Under the electronics deck of a ball-collecting robot runs a short keel that parts incoming balls into two lanes. Please design the piece that hangs it from the deck frame.

Heights are above the floor. The deck's cross tube, 25.4 mm square, has its underside at 250.3 mm. The keel, also 25.4 mm square, has its top at 174.7 mm and runs forward from the hanger, its rear end flush with the cross tube's rear face. Both are 6063 and are closed where the hanger meets them.

Balls can push the keel's foam nose sideways with 100 N, 243 mm ahead of the hanger's centre line and 114.5 mm above the floor. Balls pass on both sides, so keep it no wider than the keel's foam, 63.5 mm. One is needed.

The sideways push mainly twists the hanger: 100 N x 243 mm = 24 N m. A closed section suits that. Square tube of 25.4 mm with a 1.5 mm wall sees 24,300 / (2 x 23.9² x 1.5) = 14 MPa in shear, well within what 6063 keeps after welding.

The same tube as its neighbours also gives four full weld edges at each end, and it stays far inside the 63.5 mm that the foam already takes from the lanes.

It is sawn square to 75.6 mm, the distance between the two faces. Welding closes both ends, so a 3 mm hole in one side, about halfway up, lets the hot air out.

CAD program (OpenSCAD, mm):

```openscad
// Keel hanger.

$fn = 96;

TUBE = 25.4;
WALL = 1.5;
HALF = TUBE / 2;
VENT = 3;
DECK_RAIL_Z = 263;
KEEL_Z = 162;

eps = 0.01;

start = KEEL_Z + HALF;
end = DECK_RAIL_Z - HALF;
near = [[VENT, 212]];

// A hole square to z, from r0 to r1 off the axis.
module cross_hole(d, z, r0, r1) {
    translate([r0, 0, z])
        rotate([0, 90, 0])
            cylinder(d = d, h = r1 - r0);
}

module tube() {
    difference() {
        translate([-TUBE / 2, -TUBE / 2, start])
            cube([TUBE, TUBE, end - start]);
        translate([WALL - TUBE / 2, WALL - TUBE / 2, start - eps])
            cube([TUBE - 2 * WALL, TUBE - 2 * WALL, end - start + 2 * eps]);
        for (hole = near)
            cross_hole(hole[0], hole[1], 0, TUBE);
    }
}

tube();
```
